Crimped to a cable core, this part receives a 0.64 mm square post and carries 1 A. The core has 0.22 mm² of strands in 0.9 mm insulation.

It goes into a plastic cavity from behind and must lock there by itself. Measured from the cavity's mouth, the cavity is 2.4 wide and 2.1 high, shrinking evenly to 2.1 x 1.8 at its front wall, 16.3 in. Both side walls have a window from 4.1 to 8.3, reaching 1.3 down from the cavity's top. The post comes through the front wall and ends 12.5 from the mouth; its axis lies 0.3 above the cavity's middle.

Cable pull is carried by other parts, so only the post's drag acts here, a newton or two each way. The joint is parted now and then by hand. Make 20,000 a year.

Phosphor bronze strip, 0.25 mm thick, gives spring, lock and crimp in one piece. A progressive die forms it, and it is tinned over nickel.

The middle is a U, 2.0 mm wide and 1.65 mm high. Two leaves grow from its walls, above the bends, which suits the post's raised axis. They stand 0.37 mm apart, so the post moves each by about 0.14 mm. I estimate 1.5 N a leaf, to be measured; the root then sees 1.5 × 2.5 × 6 / (0.9 × 0.25²) = 400 MPa.

Two lances point backwards and spring 0.5 mm outwards into the windows. The floor runs on to 16 mm and stops on the front wall, so the leaves don't take that push.

At the rear, one pair of wings closes the strands into about 0.19 mm². A second pair holds the insulation, so the core doesn't flex at the strand crimp.

The part in CadQuery (millimetres):

```python
"""Socket, as crimped.

x runs forward from its rear end, which sits 0.25 inside the cavity's mouth; z runs up from its underside, 0.825 below the cavity's middle.
"""

import cadquery as cq
import math

SOCKET_FORK = dict(t=0.25, r=0.5, w=2, start=9, root=12.5, leaf=2.6, gap=0.28, flare=0.6)
SOCKET_L = 16
SOCKET_H = 1.65
FLARE_ANGLE = 30
CRIMPS = [(0, 1.2, 1.5, 0.8), (1.8, 1.8, 0.85, 0.24)]  # on insulation and strands: from, length, inside width and height
SEAM, RIM_H, LANCE_L, LANCE_W, LANCE_RISE = 0.04, 0.8, 5, 0.65, 0.5


def strip(workplane, corners, t, r):
    """Section of a strip t thick whose middle follows the corners, bent with the inside radius r."""
    middle = [cq.Vector(*corner) for corner in corners]
    legs = [(b - a).normalized() for a, b in zip(middle, middle[1:])]
    bends = [(r + t / 2) * math.tan(u.getAngle(v) / 2) for u, v in zip(legs, legs[1:])]
    trims = [0.0, *bends, 0.0]  # what the bends take off the legs

    def side(offset):
        points = []
        for i, u in enumerate(legs):
            out = cq.Vector(-u.y, u.x) * offset
            points.append(middle[i] + u * trims[i] + out)
            points.append(middle[i + 1] - u * trims[i + 1] + out)
        return [(p.x, p.y) for p in points]

    left, right = side(t / 2), side(-t / 2)[::-1]
    section = workplane.moveTo(*left[0]).lineTo(*left[1])
    for a, b in zip(left[2::2], left[3::2]):
        section = section.tangentArcPoint(a, relative=False).lineTo(*b)
    section = section.lineTo(*right[0]).lineTo(*right[1])
    for a, b in zip(right[2::2], right[3::2]):
        section = section.tangentArcPoint(a, relative=False).lineTo(*b)
    return section.close()


def leaf_line(t, w, root, leaf, gap, flare, **_):
    """Middle line of a contact leaf as it stands free: from the channel's wall, in to the gap, out to the flare."""
    wall, waist = (w - t) / 2, (gap + t) / 2
    angle = math.radians(FLARE_ANGLE)
    return [
        (root - t, wall),
        (root + t, wall),
        (root + leaf, waist),
        (root + leaf + flare * math.cos(angle), waist + flare * math.sin(angle)),
    ]


def floor_width(t, r, w, **_):
    return w - 2 * (r + t)


def channel(x0, x1, h):
    """A length of the socket's U, h high."""
    t, y = SOCKET_FORK["t"], (SOCKET_FORK["w"] - SOCKET_FORK["t"]) / 2
    corners = [(-y, h), (-y, t / 2), (y, t / 2), (y, h)]
    return strip(cq.Workplane("YZ", origin=(x0, 0, 0)), corners, t, SOCKET_FORK["r"]).extrude(x1 - x0)


def crimp(x, length, w, h):
    """Two wings closed round a bore w x h."""
    t = SOCKET_FORK["t"]
    bore = cq.Workplane("YZ", origin=(x, 0, t + h / 2))
    seam = bore.box(SEAM, h + t, length, centered=(True, False, False))
    return bore.slot2D(w + 2 * t, h + 2 * t).slot2D(w, h).extrude(length).cut(seam)


def lance_line(t, w, start, **_):
    """Middle line of a lance: back from the channel's wall, and sprung outward."""
    wall = (w - t) / 2
    return [(start + t, wall), (start - t, wall), (start - LANCE_L, wall + LANCE_RISE)]


t, r = SOCKET_FORK["t"], SOCKET_FORK["r"]

leaf = strip(cq.Workplane("XY", origin=(0, 0, r + t)), leaf_line(**SOCKET_FORK), t, r).extrude(SOCKET_H - r - t)
lance = strip(cq.Workplane("XY", origin=(0, 0, SOCKET_H)), lance_line(**SOCKET_FORK), t, r).extrude(-LANCE_W)

part = (
    channel(0, SOCKET_FORK["start"], RIM_H)
    .union(channel(SOCKET_FORK["start"], SOCKET_FORK["root"], SOCKET_H))
    # the floor's tip is the front stop
    .union(cq.Workplane("XY").box(SOCKET_L, floor_width(**SOCKET_FORK), t, centered=(False, True, False)))
    .union(leaf)
    .union(leaf.mirror("XZ"))
    .union(lance)
    .union(lance.mirror("XZ"))
)

for x, length, w, h in CRIMPS:
    part = part.cut(channel(x, x + length, SOCKET_H)).union(crimp(x, length, w, h))

result = part
```
